The rover's battery stands loose on a 5 mm plastic tray and needs something to hold it there. The tray slopes by 25 degrees in normal use, and the rover may be turned over for repairs.

The battery is 70 mm long, 74 mm wide and 38 mm high, and weighs 400 g. From its centre, the tray has four holes for 3.5 x 16 mm screws, at 28 mm along and 41 mm across. The screws come up from below. Leads leave one end of the battery, 24 mm above the tray. There is 43 mm to the computer at that end, and 47 mm to a row of sockets at each side, both from the battery's centre.

Allow 40 N in any direction for a hard knock. The pack gets warm and needs air. One a year.

A box over the battery holds it in every direction with nothing but the four screws. One a year suits printing, and PETG is tough enough for knocks.

The inside is 70.4 x 74.4 x 38 mm: 0.2 mm of play all round, and the roof rests on the pack so that it can't jump. Walls and roof are 2 mm.

Each side has a window 30 mm high, 50 mm wide at the ends and 44 mm at the sides. They let air in, and the leads leave through an end one. The corners remain as posts, and they are what stops the battery from sliding.

The screws sit outside the side walls, in 8 mm round columns that reach 45 mm from the centre, 2 mm short of the sockets. Their 3 mm holes are 13 mm deep, and the screws form their own thread over 11 mm. A 40 N knock puts about 10 N on each. Printed roof down, the cover needs no support.

CAD program (build123d, mm):

```python
"""Battery cover."""

from build123d import *

PILOT_HOLE = {2.2: 1.9, 2.9: 2.5, 3.5: 3.0}         # for thread-forming screws
BATTERY = (70, 74, 38)
BATTERY_SCREWS = (56, 82)
COVER_WALL = 2
ON_FLOOR = (Align.CENTER, Align.CENTER, Align.MIN)
CUT = Mode.SUBTRACT


def corners(a, b=None):
    return [(i * a, j * (b or a)) for i, j in ((1, 1), (-1, 1), (-1, -1), (1, -1))]


def holes_sketch(holes):
    return Sketch([Face(Wire.make_circle(d / 2, Plane((x, y, 0)))) for d, points in holes.items() for x, y in points])


length, width, height = BATTERY
screws = corners(*(v / 2 for v in BATTERY_SCREWS))
with BuildPart() as p:
    with BuildSketch():
        RectangleRounded(length + 2 * COVER_WALL + 0.4, width + 2 * COVER_WALL + 0.4, 3)
        with Locations(*screws):
            Circle(4)
    extrude(amount=height + COVER_WALL)
    Box(length + 0.4, width + 0.4, height, align=ON_FLOOR, mode=CUT)
    Box(2 * length, width - 24, height - 8, align=ON_FLOOR, mode=CUT)
    Box(length - 26, 2 * width, height - 8, align=ON_FLOOR, mode=CUT)
    extrude(holes_sketch({PILOT_HOLE[3.5]: screws}), 13, mode=CUT)

result = p.part
```
